- Goes inside an aluminium box beam where an M12 bolt hangs a gripper from the disc above it.
- Beam: 80 wide, 40 high, 4 mm wall, welded 6063. The bolt comes down through the middle of the upper wall, 80 mm from the beam's open end.
- The disc lies flat on the beam. The bolt's end and its lock nut are inside, where 18.5 mm of height is needed below this part.
- Pull on one bolt in an emergency stop: 5 kN, besides its own tightening.
- It can only go in through the beam's end.
- Four per gripper, so 1,600 a year.

Without help, the nut would pull on the middle of a 4 mm wall that spans 72 mm. With both edges held and 80 mm of length working, 5 kN bends it to about 210 MPa, more than welded 6063 can bear. The pull has to reach the side walls instead.

So this is a stiff steel plate, 66 mm wide in a 72 mm space. Its edges press within 3 mm of the side walls and it still slides past the rounded corners. At 90 × 66 × 10 mm in S355, the same 5 kN gives 2,500 × 33 / 1,275 = 65 MPa across the bolt hole. Tightening adds little bending, since disc, wall and plate are clamped in one stack.

Under it 22 mm stays free for nut and bolt end. It is laser-cut with one 13.5 mm hole and zinc plated, because steel lies against aluminium here.

The model, in OpenSCAD:

```openscad
// Backing plate.

$fn = 96;

CLEAR_12 = 13.5;

BACKING_W = 66;
BACKING_L = 90;
BACKING_T = 10;
CORNER_R = 5;

eps = 0.01;

module oblong(length, width, r) {
    offset(r = r)
        square([length - 2 * r, width - 2 * r], center = true);
}

module backing_plate() {
    difference() {
        linear_extrude(BACKING_T)
            oblong(BACKING_L, BACKING_W, CORNER_R);
        translate([0, 0, -eps])
            cylinder(d = CLEAR_12, h = BACKING_T + 2 * eps);
    }
}

backing_plate();
```
